- Magnetic core of a water-cooled, four-pole, three-phase spindle motor: 15 kW, 48 Nm up to 3,000 rpm, 14,000 rpm at most.
- Rotor: 89.2 across and 200 long, level with the core at both ends. Air gap between 0.3 and 0.6 all round.
- Outside: shrunk into a steel sleeve of 150 bore, which carries the torque and the heat.
- Winding: 36 turns a phase in series, 51 A; 130 V a phase at 100 Hz. Its wires are laid in from the bore, with insulation round them.
- Yearly need: 300.

At 14,000 rpm the field alternates at 467 Hz, so the core must be thin sheet to limit eddy currents. I take 0.35 mm M270-35A. A 200 mm stack holds 571 sheets, about 170,000 a year, which pays for a stamping die. The stack is bonded, because welds would short the sheets, then ground.

The bore is 90, for a gap of 0.4. The outside is 150.09, for 0.09 of shrink.

Thirty-six slots give three per pole and phase, with six conductors each. A slot has 76 mm²; if half is copper, 6 × 51/38 = 8 A/mm², which the water cooling must carry. The teeth keep an even width of 4 mm, so the slots widen outward.

The flux per pole is 130/(4.44 × 100 × 36 × 0.93) = 8.7 mWb. Half of it passes the 14 mm yoke: 4.4 mWb over 14 × 200 mm is about 1.6 T. Slot mouths of 2.2 mm let the wires in.

The model, in build123d:

```python
"""Stator core."""

from math import pi, tan
from build123d import *

STATOR_SHRINK = 0.045
CORE_L = 200
STATOR_R = 75
STATOR_BORE_R = 45
SLOTS = 36
SLOT_IN = 47
SLOT_OUT = 61
TOOTH_W = 4
SLOT_MOUTH = 2.2


def slot_outline(liner=0, packing=0):
    """A stator slot between teeth of even width."""
    half = [(r, r * tan(pi / SLOTS) - TOOTH_W / 2 - liner) for r in (SLOT_IN + packing, SLOT_OUT - packing)]
    return half[::-1] + [(r, -w) for r, w in half]


with BuildPart() as part:
    with BuildSketch():
        Circle(STATOR_R + STATOR_SHRINK)
        Circle(STATOR_BORE_R, mode=Mode.SUBTRACT)
        with PolarLocations(0, SLOTS):
            Polygon(*slot_outline(), align=None, mode=Mode.SUBTRACT)
        with PolarLocations(STATOR_BORE_R, SLOTS):
            Rectangle(6, SLOT_MOUTH, mode=Mode.SUBTRACT)
    extrude(amount=CORE_L)

result = part.part
```
